Each hind leg of a posable toy dog hangs on its thigh's inner half, one design for left and right, 200,000 a year. From the hip's axis and the joint with the outer half: the body's side lies 7.7 mm inward, with a 3.9 mm wall made of two closing shells, a 12.3 mm bore and a 14.55 mm seat for a 12 × 1.5 mm rubber ring. Behind that wall, ribs 9 to 11 mm from the axis stop the leg at both ends of a 75° swing. The knee is 14 mm down: there the shin's tongue, 6.6 mm thick, 10 wide and 7.2 in end radius, with an 8.3 mm bore and a 7.5 × 1.5 mm rubber ring in a 10.3 mm seat, swings 30° each way. The outer half offers screw bosses of 4.4 mm at hip and knee, which end 0.5 mm inward and 2.65 mm outward of the joint, for 2 × 8 mm tapping screws with 3.8 mm heads. The wheel, up to 46.6 mm from the hip, may be pulled sideways with 90 N.

A sideways pull tries to break the leg off at the hip, so pivot and shell are one ABS moulding with no joint between them. The pivot is 12 mm across with a drafted bore of 6 to 6.4 mm. The pull, 90 N × 46.6 mm on 156 mm³, gives about 27 MPa in bending, where ABS yields near 40.

Behind the body's wall a flange 17 mm across and 2.7 mm thick holds the leg in, with 0.15 mm of play on each side of the wall. A lug on it meets the stops. The groove between flange and thigh is an undercut, so two slides form it. The bore also lets a screwdriver reach the hip screw.

At the knee an 8 mm hollow post carries the tongue and hides the second screw. Its chamfered tip opens the rubber ring. The window round the tongue ends where the swing should stop. The shape is symmetrical, so one mould serves both legs.

The model, in build123d:

```python
"""Inner thigh. X runs down the leg from the hip's axis, Z outward from the joint with the outer half."""

import functools
import math
from bisect import bisect
from build123d import *

THICK_WALL = 2
RIB = 1.2
DRAFT = 1.0
PLAY = 0.15  # a side, in moulded running fits
FAR = 45  # past the outside of every shell
CLEAR = 2.2
BOSS = 4.4
WELL = 4.4
SEAT, SOCKET = 1.4, 0.8  # floor under the head, and the socket that locates the boss
THIGH = ((-15, 0, 0, 0, 2.4, 2.5), (-11, 9, 7, 5.3, 2.4, 2.5), (-3, 12.7, 11, 7.2, 2.4, 2.5), (4.5, 13, 13, 7.2, 2.4, 2.5), (12, 11.5, 13, 6.5, 2.4, 2.5),
         (19.5, 8, 9, 4.7, 2.4, 2.5), (23.5, 0, 0, 0, 2.4, 2.5))
HIP_FACE = 25.3
PIVOT, PIVOT_BORE, PIVOT_PAD, PIVOT_WALL = 12, 6, 18, 3.9  # one piece with its leg: 27 MPa under a pull of 90 N at the wheel
PIVOT_FLANGE = 17
FLANGE_THICK = 2.7
STOP_LUG = 11
STOP_LUG_WIDE = 6
LUG_BEVEL = 1.4
LEAD_IN = 0.5  # where a ring meets the edge of its seat
REAR_SEAM_Y = 33
KNEE_X = 14
KNEE_SWING = 30
TONGUE_R = 7.2
TONGUE_WIDE = 10
TONGUE_THICK = 3.3
KNEE_POST = 8
THIGH_POSTS = ((0, 0, 0.3, 9),)  # inside the hip's pivot


def polar(r, angle, about=(0, 0)):
    return (about[0] + r * math.cos(math.radians(angle)), about[1] + r * math.sin(math.radians(angle)))


def both_sides(points):
    """A closed outline from its half at positive second coordinates."""
    return [*points, *((u, -v) for u, v in reversed(points) if v)]


SLOPE = math.tan(math.radians(DRAFT))
PIVOT_LONG = PIVOT_WALL + PLAY  # from the body's face to the pivot's flange
SUB, CUT = Mode.SUBTRACT, Mode.INTERSECT


def section_at(rows, x):
    """A form's row at x. The squares of its three radii run on smooth curves, so a radius of 0 closes it as a dome."""
    xs = [row[0] for row in rows]
    k = min(max(bisect(xs, x) - 1, 0), len(xs) - 2)
    h, t, out = xs[k + 1] - xs[k], (x - xs[k]) / (xs[k + 1] - xs[k]), []
    for column in range(1, 8):
        v = [(*row, 0, 0)[column] ** (2 if column < 4 else 1) for row in rows]
        slopes = []
        for i in (k, k + 1):
            j = min(max(i, 1), len(xs) - 2)
            a, b = (v[j] - v[j - 1]) / (xs[j] - xs[j - 1]), (v[j + 1] - v[j]) / (xs[j + 1] - xs[j])
            slopes.append(a + (b - a) * (2 * xs[i] - xs[j - 1] - xs[j]) / (xs[j + 1] - xs[j - 1]))
        value = (1 + 2 * t) * (1 - t) ** 2 * v[k] + t * t * (3 - 2 * t) * v[k + 1] + h * t * (1 - t) * ((1 - t) * slopes[0] - t * slopes[1])
        out.append(math.sqrt(max(value, 0)) if column < 4 else value)
    return out


def inset(rows, wall):
    """The rows of the surface that lies wall inside a form."""
    steps, pick = [polar(wall, angle) for angle in range(-80, 81, 10)], min if wall > 0 else max
    return [(row[0], *(pick(section_at(rows, row[0] + dx)[c] - dr for dr, dx in steps) for c in range(3)), *row[4:]) if row[1]
            else (row[0] + (wall if row is rows[0] else -wall), *row[1:]) for row in rows]


@functools.cache
def skin(rows, side, wall=0):
    """A smooth closed body that has the form's shape above (side 1) or below (-1) its seam, and leans in from the seam for draft."""
    rows, wires = inset(rows, wall) if wall else rows, []
    first, last = (90 if row[1] else 2 for row in (rows[0], rows[-1]))
    ends = [1 if angle == 2 else 0 for angle in (first, last)]
    for k in range(26):
        run = math.cos(math.radians(first + (180 - last - first) * k / 25))
        x = rows[0][0] + (rows[-1][0] - rows[0][0]) * (ends[0] - run) / sum(ends)
        half, up, down, n_up, n_down, seam, middle = section_at(rows, x)
        high, n = (up, n_up) if side > 0 else (down, n_down)
        points = []
        for angle in range(-90, 270, 15):
            c, s = polar(1, angle)
            r = (abs(c) ** n + abs(s) ** n) ** (-1 / n)
            points.append(Vector(x, middle + (half - 1.5 * SLOPE * high * r * s) * r * c, seam + side * high * r * s))
        wires.append(Wire([Edge.make_spline(points, periodic=True, parameters=list(range(25)))]))
    return Solid.make_loft(wires)


def box(x0, x1, y0, y1, z0, z1):
    return Solid.make_box(abs(x1 - x0), abs(y1 - y0), abs(z1 - z0), Plane((min(x0, x1), min(y0, y1), min(z0, z1))))


def rod(start, end, d):
    way = Vector(end) - Vector(start)
    return Solid.make_cylinder(d / 2, way.length, Plane(start, z_dir=way))


def pin(at, z0, z1, d):
    return rod((*at[:2], z0), (*at[:2], z1), d)


def post(at, tip, root, d, draft=DRAFT):
    """A round post or core pin along Z, d across at its tip and wider toward its root."""
    long = abs(root - tip)
    return Solid.make_cone(d / 2, d / 2 + long * math.tan(math.radians(draft)), long, Plane((*at[:2], tip), z_dir=(0, 0, root - tip)))


def rib(x0, x1, y0, y1, tip, root, draft=DRAFT):
    """A rib or block along Z, of these sizes at its tip and wider toward its root."""
    (x0, x1), (y0, y1), more = sorted((x0, x1)), sorted((y0, y1)), abs(root - tip) * math.tan(math.radians(draft))
    return Solid.make_loft([Wire.make_polygon([(x0 - e, y0 - e, z), (x1 + e, y0 - e, z), (x1 + e, y1 + e, z), (x0 - e, y1 + e, z)])
                            for z, e in ((tip, 0), (root, more))], ruled=True)


def prism(points, plane, start, end, radius=0, grow=0, taper=0):
    """An outline with rounded corners, grown all round and extruded from start to end."""
    with BuildPart() as body:
        with BuildSketch(plane.offset(start)) as outline:
            Polygon(*points, align=None)
            if radius:
                fillet([v for v in outline.vertices() if abs(v.X) > 1e-6], radius)
            if grow:
                offset(amount=grow)
        extrude(amount=end - start, dir=plane.z_dir, taper=taper)
    return body.part


def beyond(side, at=0):
    """All that lies across the seam from the shell on that side."""
    return box(-2 * FAR, 2 * FAR, -2 * FAR, 2 * FAR, side * at, -side * 2 * FAR)


def wells(posts):
    """Recess, clearance hole and locating socket of each screw."""
    return [post(p, p[2] - SOCKET - SEAT, -FAR, WELL).fuse(pin(p, p[2] - 3, p[2], CLEAR), pin(p, p[2] - SOCKET, p[2] + 1, BOSS + 0.1)) for p in posts]


def pivot_stub(face, along, bevel=0):
    """A leg's pivot, for a body whose side lies at z = face: pad, journal, and a flange that measures along in X and has the stop lug on +X."""
    with BuildPart() as stub:
        with BuildSketch(Plane.XY.offset(face - PIVOT_LONG)):
            Ellipse(along / 2, PIVOT_FLANGE / 2)
            Rectangle(STOP_LUG, STOP_LUG_WIDE, align=(Align.MIN, Align.CENTER))
        extrude(amount=-FLANGE_THICK)
        add(post((0, 0), face - PIVOT_LONG, -FAR, 2 * (STOP_LUG - bevel), 45) & pin((0, 0), -FAR, 0, 2 * STOP_LUG), mode=CUT)
        add([pin((0, 0), face - PIVOT_LONG, face + PLAY, PIVOT), post((0, 0), face + PLAY, face + 2.8, PIVOT_PAD)])
    return stub.part


def pivot_ribs(top, end):
    """A collar inside the leg, and ribs that lead the pivot's load from it into the shell."""
    return [post((0, 0), top, -FAR, PIVOT_BORE + 3), rib(-FAR, end, -RIB / 2, RIB / 2, -1, -FAR), rib(-RIB / 2, RIB / 2, -FAR, FAR, -1, -FAR)]


def knee_slot(more=0):
    """The window in the thigh's end in which the shin's tongue swings; its ends are the stops."""
    edge = [polar(TONGUE_WIDE / 2 + more, KNEE_SWING + 90, polar(r, KNEE_SWING, (KNEE_X, 0))) for r in (5, 25)]
    gap = TONGUE_THICK + PLAY + more
    return prism(both_sides(edge), Plane.XY, -gap, gap) + pin((KNEE_X, 0), -gap, gap, 2 * (TONGUE_R + PLAY + more))


face, knee, gap, top = HIP_FACE - REAR_SEAM_Y, (KNEE_X, 0), TONGUE_THICK + PLAY, THIGH_POSTS[0][2]
with BuildPart() as knee_post:
    add(post(knee, gap, -gap - 1, KNEE_POST - 0.1))
    chamfer(knee_post.faces().sort_by(Axis.Z)[-1].edges(), 1.6 * LEAD_IN)  # opens the ring
with BuildPart() as room:
    add([skin(THIGH, -1, THICK_WALL), beyond(-1), knee_slot()])
    add([*pivot_ribs(top, KNEE_X - TONGUE_R - 0.5), post(knee, -gap, -FAR, KNEE_POST + 1.6), knee_post.part], mode=SUB)
with BuildPart() as shell:
    add(skin(THIGH, -1))
    add(pivot_stub(face, PIVOT_FLANGE, LUG_BEVEL))
    add(room.part, mode=SUB)
    add([*wells(THIGH_POSTS), post((0, 0), top - SOCKET - SEAT, -FAR, PIVOT_BORE)], mode=SUB)
    add([post(knee, gap - SOCKET - SEAT, -FAR, WELL + 0.4), pin(knee, -2, gap, CLEAR), pin(knee, gap - SOCKET, 5, BOSS + 0.1)], mode=SUB)

result = shell.part
```
